Seal between the chamber of a vacuum drying oven and the loose glass pane in its door.

- The chamber's mouth is 500 x 495 mm inside, with R40 corners. Its rim is the bare edge of a 5 mm stainless wall.
- The pane is flat and 544 mm square. Latched, it stands 8 mm in front of the rim, and springs press it on the seal with 298 N in all.
- Vacuum draws it up to 3 mm closer, with 25 kN over the opening.
- Gas overpressure pushes the pane outward. The seal must let go once the pane has lifted 2 mm.
- Room: 25 mm outward from the chamber's inner face. The case front lies 12 mm behind the rim. At the lower right corner a cable grommet's head stands 2 mm proud of the case front and leaves only 20.7 mm.
- Chamber at up to 200 °C and down to 200 Pa; wiped with water and 70% ethanol.
- The operator pulls the seal off by hand to wash it, and puts it back.
- 1,000 a year.

The seal has two duties that conflict: close under a light spring force, then bear 25 kN. I give each its own shape.

A thin lip does the first. Free, it stands 10 mm in front of the rim, so the latched pane bends it by 2 mm and leaves it after lifting 2 mm. It leans outward: outside air presses it on the glass, and overpressure inside pushes it away.

A cushion over the rim, 8 mm high, bears the vacuum. Its face is 6 mm wide without its shallow groove, and about 1,930 mm long: 25,000/(1,930 x 6) = 2.2 MPa.

A 4.4 mm groove grips the 5 mm wall, so the seal holds without glue and pulls off. Its sides reach 10 mm behind the rim inside and 11.5 mm outside. A skirt runs round the outside, 0.5 mm short of the case. Its edge is 21 mm out, so it meets the grommet's head by 0.3 mm and bends aside there.

Silicone stands 200 °C and the cleaning. The ring is compression-moulded whole, with its corners, because a joint could leak.

The model, in CadQuery:

```python
"""Door gasket."""

import cadquery as cq

ROOM_W = 500
ROOM_H = 495
ROOM_R = 40
ROOM_T = 5
RIM_Y = 48
PANE_Y = 40
CUSHION, GASKET_GRIP = RIM_Y - PANE_Y, 0.3
GASKET = [(GASKET_GRIP, 0), (GASKET_GRIP, -10), (-3.5, -10), (-5, -1), (-5, 3), (-2.5, CUSHION), (1, CUSHION), (1.5, 7), (2.5, 7), (3, CUSHION), (5.5, CUSHION), (6.5, 4),
          (7.5, 4), (11.8, CUSHION + 2), (12.6, CUSHION + 2), (13, 9.2), (10, 3), (16.5, 1), (20.5, -4), (21, -11.5), (18.5, -11.5), (18, -5), (15, -1.5), (10, -1),
          (9.5, -11.5), (ROOM_T - GASKET_GRIP, -11.5), (ROOM_T - GASKET_GRIP, 0)]

mouth = (
    cq.Workplane("XY")
    .moveTo(ROOM_W / 2, 0)
    .lineTo(ROOM_W / 2, ROOM_H / 2 - ROOM_R)
    .tangentArcPoint((-ROOM_R, ROOM_R))
    .hLine(-(ROOM_W - 2 * ROOM_R))
    .tangentArcPoint((-ROOM_R, -ROOM_R))
    .vLine(-(ROOM_H - 2 * ROOM_R))
    .tangentArcPoint((ROOM_R, -ROOM_R))
    .hLine(ROOM_W - 2 * ROOM_R)
    .tangentArcPoint((ROOM_R, ROOM_R))
    .close()
)

gasket = (
    cq.Workplane("XZ")
    .polyline([(ROOM_W / 2 + u, z) for u, z in GASKET])
    .close()
    .sweep(mouth)
)

result = gasket
```
